Under the operating button of a hand-held pipette, a small part has to carry the thumb's push, 4 N at most, down through a fixed column to a switch, and keep a 0.5 N spring from lifting the button off. Heights count from the column's underside: its bore is 4.46 mm across there and narrows slightly upward, the button's central tube ends at 4 mm with a 2 mm bore and 3.9 mm outside, and the switch's plunger, 2 mm across, has its tip at -2.5 mm and travels 0.25 mm. Beneath the column there is room 7 mm across; we build 20,000 pipettes a year with one of these in each, and it makes a short stroke at every draw and every dispense.

The button goes on from above, but whatever holds it down has to catch under the column. That calls for a second piece, put in from below and bonded to the button.

Its flange is 6 mm across and 1 mm thick. It overlaps the 4.46 mm bore by about 0.8 mm all round and stops the button's upward travel; without it the spring would push the button out.

Above the flange the stem tapers from 4 to 3 mm and ends in a shoulder at 4 mm, where the button's tube rests. A 1.9 mm spigot enters the tube by 3 mm, with about 0.05 mm round it for adhesive. The push goes through the shoulder, 4 N / 3.9 mm² = 1 MPa, and not through the bond.

The 2.4 mm nose ends at -2.2 mm. That is 0.3 mm short of the plunger, so the spring holds the button clear of the switch at rest. At this load and number, moulded PC-ABS is enough.

The model, in FreeCAD:

```python
"""Button stem."""

import FreeCAD as App
import Part
from FreeCAD import Vector

TOP = 100
KEY_PLAY = 0.3
SWITCH_H = 2.5
TOP_BOARD_Z, TOP_BOARD_T = 94, 1
STEM_D = 4


def turned(*points):
    """A round body about Z from its outline as (radius, height)."""
    outline = [Vector(r, 0, z) for r, z in points]
    face = Part.Face(Part.makePolygon(outline + outline[:1]))
    return face.revolve(Vector(0, 0, 0), Vector(0, 0, 1), 360)


nose = TOP_BOARD_Z + TOP_BOARD_T + SWITCH_H + KEY_PLAY - TOP

result = turned((0, nose), (1.2, nose), (1.3, -1), (3, -1), (3, 0), (STEM_D / 2, 0), (STEM_D / 2 - 0.5, 4), (0.95, 4), (0.92, 6.7), (0.7, 7), (0, 7))
Part.show(result)
```
